- Fixed outer guide of a lifting ram on a 1,000 kg driverless carrier. It stands on a screw jack and is also the ram's upper hard stop.
- Datum: the jack's top face and the ram's axis.
- Jack: spigot 68.34 diameter, 3 high; four M6 threads on an 88 circle.
- Ram: 60 diameter, with a collar of 68 × 20 at its foot. The foot is at height 6 when lowered and rises 60. It must be stopped 3 mm beyond that.
- A bush of 65 × 40 (outside × length) guides the ram, with a wiper of 70 × 7 above it.
- An 8 mm pin sticks out of the ram sideways, 13 above its foot and midway between two of the jack's threads (45° from each). It must hold the ram against 15 N m.
- Side load 0.93 kN at height 220 with the ram up; 18 kN on the upper stop.
- A plate on the ram comes down to height 144.
- Dusty. 600 a year.

Apart from the pin's guide, the working surfaces are round and share one axis, so this is a turned part: thick 6061-T6 tube, 76 outside and 140 high, which leaves 4 mm below the ram's plate, and 1 mm at the lower hard stop.

The lower bore of 68.4 fits the jack's spigot and clears the collar. It ends at height 89, where the lowered collar's top (26) arrives after 63 mm. The lip there is the stop. Above it are the seats for bush and wiper.

A slot of 8.2 × 76 in one side takes the pin, with 1 mm to spare beyond each hard stop. So the collar, not the pin, takes the blow. The slotted wall has about 830 mm² left, and 18 kN gives 22 MPa. The side load bends it to about 15 MPa.

A flange of 100 × 8 takes the four M6 screws.

The part in OpenSCAD (millimetres):

```openscad
// Strut. Guides the ram. The slot keeps it from turning, and the lip under the bush is its upper stop.

$fn = 192;
eps = 0.01;

LOWER_Z = 162;
CLEAR_6 = 6.6;  // clearance hole
BUMPER_T = 3;
SHELF_Z = LOWER_Z - BUMPER_T;
STROKE = 60;
OVERTRAVEL = 3;
JACK_H = 70;
JACK_SPIGOT = 3;
RAM_D = 60;
RAM_Z = SHELF_Z + JACK_H + JACK_SPIGOT + OVERTRAVEL;
RAM_FOOT_D = 68;
RAM_FOOT_L = 20;
STRUT_Z = SHELF_Z + JACK_H;
STRUT_L = 140;
STRUT_D = 76;
STRUT_BORE = RAM_FOOT_D + 0.4;
STRUT_LIP = RAM_D + 0.4;
STRUT_FLANGE_D = 100;
STRUT_FLANGE_T = 8;
STRUT_PCD = 88;
GUIDE_OD = 65;
GUIDE_L = 40;
WIPER_OD = 70;
WIPER_L = 7;
STOP_PIN_Z = RAM_Z + 13;
STOP_PIN_D = 8;
STOP_SLOT_W = 8.2;

module ring(diameter, count = 4, start = 45) {
    for (k = [0 : count - 1])
        rotate([0, 0, start + 360 * k / count])
            translate([diameter / 2, 0, 0])
                children();
}

// Round piece about z, from [diameter, z] points that both run from its lower to its upper end.
module turned(outside, bore) {
    rotate_extrude()
        polygon([
            for (p = outside) [p[0] / 2, p[1]],
            for (i = [len(bore) - 1 : -1 : 0]) [bore[i][0] / 2, bore[i][1]]
        ]);
}

GUIDE_AT = STRUT_L - WIPER_L - GUIDE_L;
LIP_AT = JACK_SPIGOT + RAM_FOOT_L + STROKE + 2 * OVERTRAVEL;
STRUT_OUTSIDE = [
    [STRUT_FLANGE_D, 0],
    [STRUT_FLANGE_D, STRUT_FLANGE_T - 0.5],
    [STRUT_FLANGE_D - 1, STRUT_FLANGE_T],
    [STRUT_D, STRUT_FLANGE_T],
    [STRUT_D, STRUT_L - 0.5],
    [STRUT_D - 1, STRUT_L]
];
STRUT_LOWER = [
    [STRUT_BORE + 1, 0],
    [STRUT_BORE, 0.5],
    [STRUT_BORE, LIP_AT],
    [STRUT_LIP + 2, LIP_AT],
    [STRUT_LIP, LIP_AT + 1]
];
STRUT_UPPER = [
    [STRUT_LIP, GUIDE_AT],
    [GUIDE_OD, GUIDE_AT],
    [GUIDE_OD, STRUT_L - WIPER_L - 1],
    [GUIDE_OD + 1, STRUT_L - WIPER_L],
    [WIPER_OD, STRUT_L - WIPER_L],
    [WIPER_OD, STRUT_L - 0.5],
    [WIPER_OD + 1, STRUT_L]
];
SLOT_MIDDLE = STOP_PIN_Z - STRUT_Z + STROKE / 2;
SLOT_L = STROKE + 2 * OVERTRAVEL + STOP_PIN_D + 2;

module strut() {
    difference() {
        turned(STRUT_OUTSIDE, concat(STRUT_LOWER, STRUT_UPPER));

        rotate([90, 0, 90])
            linear_extrude(STRUT_D)
                hull()
                    for (side = [-1, 1])
                        translate([0, SLOT_MIDDLE + side * (SLOT_L - STOP_SLOT_W) / 2])
                            circle(d = STOP_SLOT_W);

        ring(STRUT_PCD)
            translate([0, 0, -eps])
                cylinder(d = CLEAR_6, h = STRUT_FLANGE_T + 2 * eps);
    }
}

strut();
```
